- Pulls a BT50 tool holder into a milling spindle, pushes it out again, and leads 6 bar air down to clean the taper.
- Heights from the spindle's nose face, tool clamped:
  - pull stud's end: 146.8 mm
  - gripper: room 23.4 mm across up to 165 mm, then an M20 × 1.5 thread to 200 mm
  - spindle bore: 20.2 mm across, from 204 to 420 mm
  - disc springs: 20.4 mm inside, from 420 to 880 mm
  - spring nut: M20 × 1.5 thread, from 910 to 950 mm
- To release, it moves down 8 mm and must shift the holder by 0.5 mm.
- The nut is wound down against the springs. Meanwhile this part must be held from above, through the nut's thread.
- Pull 20 kN. When releasing, up to 37.5 − 27 = 10.5 kN of push.
- 4,000 rpm, about ten tool changes a shift; six parts a year.

Springs, spindle and both threads all suit a 20 mm bar, so the drawbar starts as bright 42CrMo4 bar and most of its length stays as bought. Spindle bore and springs guide it closely, so it can't buckle when it pushes.

- **Length:** the lower end lies at 146.8 + 8 − 0.5 = 154.3 mm, which gives the 0.5 mm push at the end of the stroke. The upper end is at 946 mm, inside the nut.
- **Nose:** it is 16 mm across, so the gripper's thread passes over it. Pushing out puts 10,500 N / 117 mm² = 90 MPa on its chamfered end.
- **Air:** a 6 mm hole is gun-drilled through all 792 mm.
- **Pull:** at the thread's root, less the hole, 231 mm² remain: 20,000 / 231 = 87 MPa, applied afresh at every tool change. 42CrMo4 takes this with a wide margin.
- **Socket:** a 10 mm hexagon, 12 mm deep, takes a key through the nut. It is spark-eroded.

The part in CadQuery (millimetres):

```python
"""Drawbar. Its nose knocks the holder out; air blows through it to clean the taper. A hexagon key in its upper end holds it while the nut is wound down."""

import math
import cadquery as cq

TAPER_L = 101.8
DRAWBAR_D = 20
DRAWBAR_Z = (165, 946)
DRAWBAR_STROKE = 8
KNOCK_OUT = 0.5
STUD_L = 45
AIR_BORE = 6
EJECTOR = (16, TAPER_L + STUD_L + DRAWBAR_STROKE - KNOCK_OUT)  # the drawbar's nose: diameter, end
DRAWBAR_SOCKET = (10, 12)

nose = (
    cq.Workplane("XY", origin=(0, 0, EJECTOR[1]))
    .circle(EJECTOR[0] / 2)
    .extrude(DRAWBAR_Z[0] - EJECTOR[1])
    .faces("<Z").edges().chamfer(1.2)
)

DRAWBAR_HEXAGON = (
    cq.Workplane("XY", origin=(0, 0, DRAWBAR_Z[1] - DRAWBAR_SOCKET[1]))
    .polygon(6, (DRAWBAR_SOCKET[0] + 0.1) / math.cos(math.pi / 6))
    .extrude(DRAWBAR_SOCKET[1])
    .edges("|Z").fillet(0.3)
)

bar = (
    cq.Workplane("XY", origin=(0, 0, DRAWBAR_Z[0]))
    .circle(DRAWBAR_D / 2)
    .extrude(DRAWBAR_Z[1] - DRAWBAR_Z[0])
    .faces("<Z").edges().chamfer(0.8)
    .faces(">Z").edges().chamfer(1.2)
    .union(nose)
    .faces(">Z").workplane(origin=(0, 0, DRAWBAR_Z[1])).hole(AIR_BORE)
    .cut(DRAWBAR_HEXAGON)
)

result = bar
```
